With both supplies dead, a hand must turn the cam of a transfer switch through this handle, with 50 N or less. A dry cam asks an estimated 0.9 N m, and the motor's gears come on top. In automatic work the motor turns the handle too, through full turns.

Datum: the top face of the cam's 17 mm hub, on the axis.
- Spindle: steel hexagon, 10 mm across flats, ending 10.8 mm up, with an M4 thread in its end.
- Key on the hub: 2.4 mm wide, 2 mm high, 5.6 to 7.8 mm from the axis. The grip must point a quarter turn clockwise from it, over the cam's hump.
- Cover: 0.7 mm below.
- Selector switch: 36 to 51 mm from the axis, standing 4.1 mm above the datum.
- Room above: 34 mm.
- A 41 x 10 mm label goes on the grip.

Dry cabinet; 30,000 a year.

Hand force sets the length. The grip reaches 47 mm from the axis and a finger presses about 40 mm out, so 50 N gives 50 x 0.040 = 2.0 N m, against 0.9 for a dry cam. The rim of the 53 mm disc alone would give 1.3 N m and leave little for the motor's gears.

At that length the tip sweeps over the selector. Its underside is therefore raised to 9.3 mm, about 5 mm clear of the switch.

The handle is injection moulded in ABS and hollow from below, with 1.7 mm grip sides and a 2.3 mm top, as a solid grip 20 mm wide would sink. The hollow follows the flare at the grip's blunt end and leaves 1.7 mm there; a straight one would leave two solid corners about 5 mm thick, which would sink as well. The tip has a pocket of its own, which starts 29.7 mm from the axis and leaves a cross wall of about 2 mm; from 31.3 mm the wall would be nearly 4 mm and sink. The tip's end wall is 2.5 mm in its middle and 1.7 mm at its corners. The hexagon socket narrows from 10.3 to 10.1 mm, which takes up play toward the spindle's end. A notch for the key lets the handle fit one way only, so the grip always shows where the hump is.

The M4 screw's head lies in a well in the grip, under the label.

The part in build123d (millimetres):

```python
"""Handle."""

from build123d import *

DRAFT = 0.5
CUT = Mode.SUBTRACT
GRIP_LABEL = (41, 10)
DISC_D, GRIP_W, GRIP_L, GRIP_H, GRIP_SLOPE, HANDLE_Z = 53, 20, 47, 20.4, 2.3, 95.7
WELL = 14
HEX = 10
SPINDLE_Z = 52
SPINDLE_L = 54.5
KEY = (5.6, 7.8, 1.2, 2)


def rect(x0, x1, y0, y1, mode=Mode.ADD):
    with Locations(((x0 + x1) / 2, (y0 + y1) / 2)):
        return Rectangle(abs(x1 - x0), abs(y1 - y0), mode=mode)


def box(x0, x1, y0, y1, z0, z1, mode=Mode.ADD):
    with Locations(((x0 + x1) / 2, (y0 + y1) / 2, (z0 + z1) / 2)):
        Box(abs(x1 - x0), abs(y1 - y0), abs(z1 - z0), mode=mode)


def rods(d, z0, z1, *centres, mode=Mode.ADD):
    with Locations(*[Vector(c) + (0, 0, (z0 + z1) / 2) for c in centres or [(0, 0)]]):
        Cylinder(d / 2, abs(z1 - z0), mode=mode)


def outline(*points, mode=Mode.ADD):
    """A polygon through the points, whichever way round they run."""
    area = sum(Vector(a).cross(Vector(b)).Z for a, b in zip(points, points[1:] + points[:1]))
    return Polygon(*(points if area > 0 else points[::-1]), align=None, mode=mode)


def key(z, mode=Mode.ADD):
    """The key on a cam's hub, or its notch in the piece above."""
    inner, outer, half, height = KEY
    play = 0.2 * (mode == CUT)
    box(inner - 5 * play, outer + play, -half - play, half + play, z, z + height + play, mode)


def grip_top(drop=0):
    return Plane(Pos(0, 0, GRIP_H - drop) * Rot(GRIP_SLOPE, 0, 0))


rim, half = DISC_D / 2, GRIP_W / 2
with BuildPart() as grip:
    with BuildSketch() as plan:
        with BuildLine():
            Polyline((half, 1 - GRIP_L), (half, 16), (13.5, 20), (13.5, 22.6))
            mirror(about=Plane.YZ)
            ThreePointArc((13.5, 22.6), (0, rim - 0.2), (-13.5, 22.6))
            ThreePointArc((half, 1 - GRIP_L), (0, -GRIP_L), (-half, 1 - GRIP_L))
        make_face()
        fillet(plan.vertices(), 1.8)
    extrude(amount=GRIP_H + 3)
    draft(grip.faces().filter_by(lambda f: abs(f.normal_at().Z) < 0.5), Plane.XY, DRAFT)
    split(bisect_by=grip_top(), keep=Keep.BOTTOM)
    fillet(grip.faces().sort_by(Axis.Z)[-1].edges(), 1.2)
    with BuildSketch(Plane.YZ):  # the tip overhangs the cover
        outline((-DISC_D, 0), (-29.5, 0), (-29.7, 9.3), (-DISC_D, 9.3))
    extrude(amount=GRIP_W, both=True, mode=CUT)
with BuildPart() as hollow:
    with BuildSketch():
        flare = [(half - 1.7, 16.7), (11.8, 20.7), (11.8, 21.6), (8.3, 23), (5, 23.9)]  # follows the grip's blunt end
        outline((1.7 - half, -27.7), (half - 1.7, -27.7), *flare, *[(-x, y) for x, y in flare[::-1]])
        rect(1.7 - half, half - 1.7, 2.5 - GRIP_L, -29.7)  # pocket of the tip
    extrude(amount=GRIP_H, taper=DRAFT)
    split(bisect_by=grip_top(2.3), keep=Keep.BOTTOM)
with BuildPart() as handle:
    with BuildSketch(Plane.XZ) as section:
        with BuildLine():
            Polyline((0, 8.5), (0, 0), (rim, 0), (rim - 0.15, 8.3), (22.2, 8.3), (22, 2.4))
            ThreePointArc((22, 2.4), (10, 7.3), (0, 8.5))
        make_face()
        fillet(section.vertices().filter_by(lambda v: v.X > 22.1 and v.Y > 8), 1.7)
    revolve()
    add(grip.part)
    with BuildSketch(Plane.XZ):  # underside of the disc
        with BuildLine():
            ThreePointArc((0, 6.5), (10, 5.2), (20.5, 0.8))
            Polyline((20.5, 0.8), (23.6, 0.8), (23.7, 6.4), (24.8, 6.4), (24.9, 0), (0, 0), (0, 6.5))
        make_face()
    revolve(mode=CUT)
    add(hollow.part, mode=CUT)
    with BuildSketch():  # hub with a hexagon socket, which seats on the spindle's end
        RegularPolygon(HEX / 2 + 1.6, 6, major_radius=False, rotation=30)
    extrude(amount=GRIP_H - 1.5, taper=-DRAFT)
    with BuildSketch():
        RegularPolygon(HEX / 2 + 0.15, 6, major_radius=False, rotation=30)
    extrude(amount=SPINDLE_Z + SPINDLE_L - HANDLE_Z, taper=DRAFT, mode=CUT)
    key(0, CUT)
    rods(4.4, 0, GRIP_H, mode=CUT)
    with BuildSketch(Plane.XY.offset(WELL)):
        Circle(4.4)
    extrude(amount=8, taper=-DRAFT, mode=CUT)
    with BuildSketch(grip_top()):
        SlotOverall(GRIP_LABEL[0] + 0.4, GRIP_LABEL[1] + 0.4, rotation=90)
    extrude(amount=-0.5, mode=CUT)

result = handle.part
```
